Two of these carry the swinging spring housing of a robot's balancer, one on each side, and 400 are needed a year. From the housing's side face, a pin comes out with a 55 mm land to 16 mm and then a 40 mm journal to 34 mm, for a 30208 taper bearing, a 55 × 80 × 8 seal, a 0.5 mm shim and a cap with a 9.75 mm spigot on four M6 at 94 mm; the pin's axis lies 65 mm above a machined wall top, whose two M16 threads are 72 mm fore and aft of the axis and 24.5 mm out from the housing's face. Each block takes about 10 kN, nearly level and along the wall, while the housing rocks some 10° either way in dust.

This is a pillow block with its load almost parallel to its foot. The two M16 screws, at about 100 kN each and a friction of 0.12, hold 24 kN against the 10 kN. No dowels are needed, and the clearance holes let both blocks settle in line on their pins before they are tightened.

I sand-cast it flat in ductile iron: a 112 mm boss on a foot 184 mm long and 28 mm thick. The foot is faced first, so that the bearing's height is taken from it.

The boss runs from 3 to 46 mm out from the housing. One 80 mm bore, 40 mm deep from outside, takes seal, bearing, shim and cap spigot. A 68 mm lip at its floor stops the seal. The bearing's outer ring slides in this bore, so the shim under the cap can set the preload.

The part in build123d (millimetres):

```python
"""Trunnion block."""

import math
from functools import cache
from typing import NamedTuple
from build123d import *

TRUNNION = (-300, 755)  # the pin's axis in the robot (x, z)
DRAFT, STOCK = 1.5, 3  # castings: degrees, and metal left on a face that is machined
BREAK = 0.5  # the chamfer on a cut edge that a hand meets
SHIM = 0.5  # a pack of shim rings, chosen at assembly
PITCH = {3: 0.5, 4: 0.7, 5: 0.8, 6: 1, 8: 1.25, 10: 1.5, 12: 1.75, 14: 1.5, 16: 2, 27: 2, 36: 2}
CLEAR = {3: 3.4, 4: 4.5, 5: 5.5, 6: 6.6, 8: 9, 10: 11, 12: 13.5, 16: 17.5}
COUNTERBORE = {6: 11, 8: 15, 12: 20, 16: 26}
WAYS = {"+X": (1, 0, 0), "-X": (-1, 0, 0), "+Y": (0, 1, 0), "-Y": (0, -1, 0), "+Z": (0, 0, 1), "-Z": (0, 0, -1)}


class Eye(NamedTuple):
    """A circle that an outline wraps."""
    x: float
    y: float
    r: float


def polar(r, degrees):
    return r * math.cos(math.radians(degrees)), r * math.sin(math.radians(degrees))


def outline(points):
    """A face bounded by lines and tangent arcs. Anticlockwise; (x, y, r) is a corner of that radius."""
    if len(points) == 1:
        return Pos(points[0].x, points[0].y) * Face(Wire.make_circle(points[0].r))
    lines = []
    for p, q in zip(points, [*points[1:], points[0]]):
        r, s = (e.r if isinstance(e, Eye) else 0 for e in (p, q))
        a, b = Vector(p[0], p[1]), Vector(q[0], q[1])
        way = (b - a).normalized().rotate(Axis.Z, math.degrees(math.asin((r - s) / (b - a).length)))
        out = Vector(way.Y, -way.X)
        lines.append([a + out * r, b + out * s, way])
    arcs = []
    for k, p in enumerate(points):
        before, after = lines[k - 1], lines[k]
        if not isinstance(p, Eye):
            back = (p[2] if len(p) > 2 else 0) * math.tan(math.radians(before[2].get_angle(after[2])) / 2)
            before[1], after[0] = before[1] - before[2] * back, after[0] + after[2] * back
        if (before[1] - after[0]).length > 1e-6:
            arcs.append(Edge.make_tangent_arc(before[1], before[2], after[0]))
    return Face(Wire([*(Edge.make_line(a, b) for a, b, _ in lines), *arcs]))


def box(x0, x1, y0, y1, r=0):
    return [(x0, y0, r), (x1, y0, r), (x1, y1, r), (x0, y1, r)]


def creases(solid):
    """The edges at which two faces meet at an angle."""
    normals = {}
    for face in solid.faces():
        for edge in face.edges():
            normals.setdefault(edge, []).append(face.normal_at(edge @ 0.5))
    return [edge for edge, n in normals.items() if len(n) == 2 and n[0].get_angle(n[1]) > 15]


def rounded(solid, r):
    return solid.solid().fillet(r, creases(solid)) if r else solid


def slab(plane, points, low, high, edge=0, draft=DRAFT, within=None):
    """An outline drawn out from the parting plane to low and high with draft, trimmed to another body, its edges rounded."""
    face = outline(points)
    face = face if face.normal_at().Z > 0 else -face
    if draft:
        first, *rest = [Solid.extrude_taper(face if h > 0 else -face, (0, 0, h), draft) for h in (low, high) if h]
        solid = first.fuse(*rest) if rest else first
    else:
        solid = Solid.extrude(Pos(0, 0, low) * face, (0, 0, high - low))
    solid = plane.location * solid.solid()
    return rounded((solid & within).solid() if within else solid, edge)


def plate(points, y0, y1, parting=None, edge=0, within=None):
    """A side outline (x, z) from y0 to y1; with a parting it has draft."""
    y = y0 if parting is None else parting
    return slab(Plane.XZ.offset(-y), points, y - y1, y - y0, edge, 0 if parting is None else DRAFT, within)


def plan(points, z0, z1, parting=None, edge=0):
    """An outline seen from above (x, y), from z0 to z1; with a parting it has draft."""
    z = z0 if parting is None else parting
    return slab(Plane.XY.offset(z), points, z0 - z, z1 - z, edge, 0 if parting is None else DRAFT)


def spun(points, arc=360):
    """A half section (r, z) turned about z."""
    return Solid.revolve(Plane.XZ.location * outline(points), arc, Axis.Z)


def at(x, y, z, way="+Z"):
    """A place on a face: its z points out of the metal."""
    return Plane((x, y, z), x_dir=(0, 1, 0) if "X" in way else (1, 0, 0), z_dir=WAYS[way]).location


def along(place, z):
    return place * Pos(0, 0, z)


def ring(place, d, angles):
    """Places on a circle of diameter d: so many, evenly spaced and straddling x, or at these angles."""
    angles = [(k + 0.5) * 360 / angles for k in range(angles)] if isinstance(angles, int) else angles
    return [place * Pos(*polar(d / 2, a)) for a in angles]


def grid(place, xs, ys):
    return [place * Pos(x, y) for x in xs for y in ys]


class Seat(NamedTuple):
    kind: str
    place: Location
    d: float
    depth: float
    lead: float = 0  # chamfer at the mouth, or the point of a tap's drill
    size: float = 0  # a flat's length, a groove's width, the depth of a tap's drill, or a cored diameter
    path: Wire = None  # an edge that is broken


def faced(place, d, clear=STOCK + 1, cored=0):
    """A round face; all that stands up to clear above it is cut away."""
    return [Seat("face", place, d, clear, size=cored)]


def flat(place, length, width, clear=STOCK + 1):
    return [Seat("flat", place, width, clear, size=length)]


def bored(place, d, depth, lead=1, cored=0, fit=True):
    return [Seat("bore" if fit else "pocket", place, d, depth, lead, cored)]


def broken(place, path):
    """The edge of a cut face is broken along a path in that face, which has the metal on its left."""
    return [Seat("edge", place, 0, BREAK, path=Wire(path.edges()))]


def drafted(r, high):
    """What is left of a half width so far from the parting."""
    return r - abs(high) * math.tan(math.radians(DRAFT))


def broken_rim(place, r, parting=None, arc=(0, 360)):
    """Round a faced boss; with a parting, it lies along y and has draft."""
    return broken(place, Edge.make_circle(r if parting is None else drafted(r, place.position.Y - parting), Plane.XY, *arc))


def drilled(places, d, depth):
    return [Seat("drill", p, d, depth) for p in places]


def sunk(places, d, depth):
    return [Seat("sink", p, d, depth) for p in places]


def tapped(places, m, depth, drill=None):
    return [Seat("tap", p, m, depth, size=drill or depth + 3 * PITCH[m]) for p in places]


def counterbored(places, m, head, depth):
    return sunk(places, COUNTERBORE[m], head) + drilled(places, CLEAR[m], depth)


FLAT_CORNER = 10  # what the cutter leaves


def seat_solid(s):
    r = s.d / 2
    if s.kind == "face":
        return Solid.make_cylinder(r, s.depth)
    if s.kind == "flat":
        return plan(box(-s.size / 2, s.size / 2, -r, r, FLAT_CORNER), 0, s.depth)
    if s.kind in ("groove", "ring"):
        inner, outer = r - s.size / 2, r + s.size / 2
        return spun([(inner, -s.depth), (outer, -s.depth), (outer, 0), *([(inner - s.lead, 0), (inner, -s.lead)] if s.lead else [(inner, 0)])])
    if s.kind == "edge":
        across = Plane(s.path @ 0, x_dir=(s.path % 0).cross(Vector(0, 0, 1)), z_dir=-(s.path % 0))
        return Solid.sweep(across.location * outline([(-2 * s.depth, s.depth), (s.depth, -2 * s.depth), (s.depth, s.depth)]), s.path)
    if s.kind == "mouth":
        return spun([(0, -2 * s.depth), (r - s.depth, -2 * s.depth), (r + s.depth, 0), (0, 0)])
    if s.kind == "tap":
        core = r - PITCH[s.d] / 2
        return spun([(0, -s.size - s.lead), (core, -s.size), (core, -s.depth), (r, -s.depth), (r, 0), (0, 0)] if s.size > s.depth else box(0, r, -s.depth, 0))
    return spun([(0, -s.depth), (r, -s.depth), *([(r, -s.lead), (r + s.lead, 0)] if s.lead else [(r, 0)]), (0, 0)])


def machine(seats):
    """Takes the seats and holes out of the part that is being built."""
    for kinds in (("face", "flat"), ("bore", "pocket", "groove", "ring", "sink"), ("lead", "drill", "ream", "tap", "edge"), ("mouth",)):
        if tools := [s.place * seat_solid(s) for s in seats if s.kind in kinds]:
            add(tools, mode=Mode.SUBTRACT)


class Taper(NamedTuple):
    """A taper roller bearing, ISO 355, with the abutments that leave its cage free."""
    size: int
    bore: float
    od: float
    t: float
    cone: float
    cup: float
    roller: float
    count: int
    angle: float
    apex: float
    back: float  # the bore behind the cup
    front: float  # the bore before the cup
    nose: float  # the ring before the cone


SMALL = Taper(30208, 40, 80, 19.75, 18, 16, 9.4, 17, 13.9, -131, 70, 74, 48)
GAP = 3  # between the housing and the block
BOSS_R = 56
CAP_SPIGOT = 9.75
CAP_CIRCLE = 94
CAP_SCREW = 6
FORK_COLLAR, EAR_FLOOR, EAR_LIP, EAR_CORE = 16, 6, 68, 62  # from the housing's face to the pin's shoulder, and to the bore's floor; the diameters of the lip and of the core
FORK_CUP = FORK_COLLAR + SMALL.t
EAR_END = FORK_CUP + SHIM + CAP_SPIGOT


def ear_seats(place, end=EAR_END, d=2 * BOSS_R + 8, circle=CAP_CIRCLE, screws=4):
    """The boss's outer face, bore, lip and cap threads; place lies on the housing's face, its z outward."""
    face = along(place, end)
    return (faced(face, d, cored=EAR_CORE) + bored(face, SMALL.od, end - EAR_FLOOR, cored=EAR_CORE)
            + bored(along(place, EAR_FLOOR), EAR_LIP, EAR_FLOOR - GAP + 1, 0, EAR_CORE, False) + tapped(ring(face, circle, screws), CAP_SCREW, 15))


PILLOW_Z, PILLOW_SCREW_X, PILLOW_MID = 690, 72, (GAP + EAR_END) / 2
PILLOW_DROP, PILLOW_FOOT, PILLOW_HALF = TRUNNION[1] - PILLOW_Z, 28, 92
PILLOW = [(-PILLOW_HALF, -PILLOW_DROP - STOCK, 4), (PILLOW_HALF, -PILLOW_DROP - STOCK, 4), (PILLOW_HALF, PILLOW_FOOT - PILLOW_DROP, 6), (52, PILLOW_FOOT - PILLOW_DROP, 4),
          Eye(0, 0, BOSS_R - 3), (-52, PILLOW_FOOT - PILLOW_DROP, 4), (-PILLOW_HALF, PILLOW_FOOT - PILLOW_DROP, 6)]


@cache
def trunnion_block_casting():
    with BuildPart() as block:
        add(plate(PILLOW, GAP + 2, EAR_END - 2, PILLOW_MID, 2))
        add(plate([Eye(0, 0, BOSS_R)], GAP, EAR_END + STOCK, PILLOW_MID))
    return block.part


PILLOW_SCREWS = grid(at(0, PILLOW_MID, PILLOW_FOOT - PILLOW_DROP), (-PILLOW_SCREW_X, PILLOW_SCREW_X), (0,))
TRUNNION_BLOCK_SEATS = (ear_seats(at(0, 0, 0, "+Y")) + broken_rim(at(0, EAR_END, 0, "+Y"), BOSS_R, PILLOW_MID)
                        + flat(at(0, PILLOW_MID, -PILLOW_DROP, "-Z"), 2 * PILLOW_HALF + 18, 56) + counterbored(PILLOW_SCREWS, 16, 2, PILLOW_FOOT + 1))

with BuildPart() as block:
    add(trunnion_block_casting())
    machine(TRUNNION_BLOCK_SEATS)

result = block.part
```
